- Drive tyre for a metre-tall toy robot, 1.65 kg, on dry indoor floors.
- Rim: acetal, 12.3 mm wide, 72 mm across at the middle and 71.7 mm at its faces.
- The axle runs 45 mm above the floor.
- The rear pair normally carries about 12.6 N; take 16 N on one tyre when the robot rocks.
- The axle's clutch slips at 0.17 N·m. The tyre must pass that to the floor without creeping round the rim.
- It is fitted once, without adhesive. 40,000 a year.

The largest push at the floor is 0.17/0.045 ≈ 3.8 N, so plain natural rubber with a smooth tread has grip to spare. On the rim, friction has to do the same job: the bore is moulded 2.5 % small, at 70.2 mm, and the stretch clamps it. It narrows by 0.3 mm toward both edges to match the rim's crown, which keeps the tyre from walking off.

With 90 mm outside, the section would be a solid block almost 10 mm thick and 12.3 mm wide, slow to cure and heavier than the load needs. I cut a groove 4.1 mm deep into each side wall, 3.8 mm wide at its mouth and narrowing inward so that it leaves the mould. That leaves a central web about 4 mm thick between an inner band and a tread band of roughly 3 mm each. The tread's corners are rounded to 2 mm.

CAD program (OpenSCAD, mm):

```openscad
// Rear tyre.

$fn = 240;

WHEEL_D = 90;
WHEEL_RIM_D = 72;
WHEEL_W = 12.3;
TYRE_STRETCH = 0.025;  // a tyre is moulded this share under its rim

wall = (WHEEL_D + WHEEL_RIM_D) / 4 - 0.3;

function arc(x, y, r, from, to, steps = 24) =
    [for (i = [0:steps]) let (a = from + (to - from) * i / steps) [x + r * cos(a), y + r * sin(a)]];

module tyre(outer, rim, width, shoulder) {
    bore = rim * (1 - TYRE_STRETCH) / 2;
    rotate_extrude()
        polygon(concat(
            [[bore, 0], [bore - 0.15, -width / 2]],
            arc(outer / 2 - shoulder, -width / 2 + shoulder, shoulder, -90, 0),
            arc(outer / 2 - shoulder, width / 2 - shoulder, shoulder, 0, 90),
            [[bore - 0.15, width / 2]]
        ));
}

module trapezoid(width, height, angle) {
    inset = height / tan(angle);
    polygon([
        [-width / 2, -height / 2],
        [width / 2, -height / 2],
        [width / 2 - inset, height / 2],
        [-width / 2 + inset, height / 2]
    ]);
}

difference() {
    tyre(WHEEL_D, WHEEL_RIM_D, WHEEL_W, 2);
    // a groove in each side wall
    for (s = [-1, 1])
        rotate_extrude()
            translate([wall, s * (WHEEL_W / 2 - 2)])
                rotate(90 + 90 * s)
                    trapezoid(3.8, 4.2, 83);
}
```
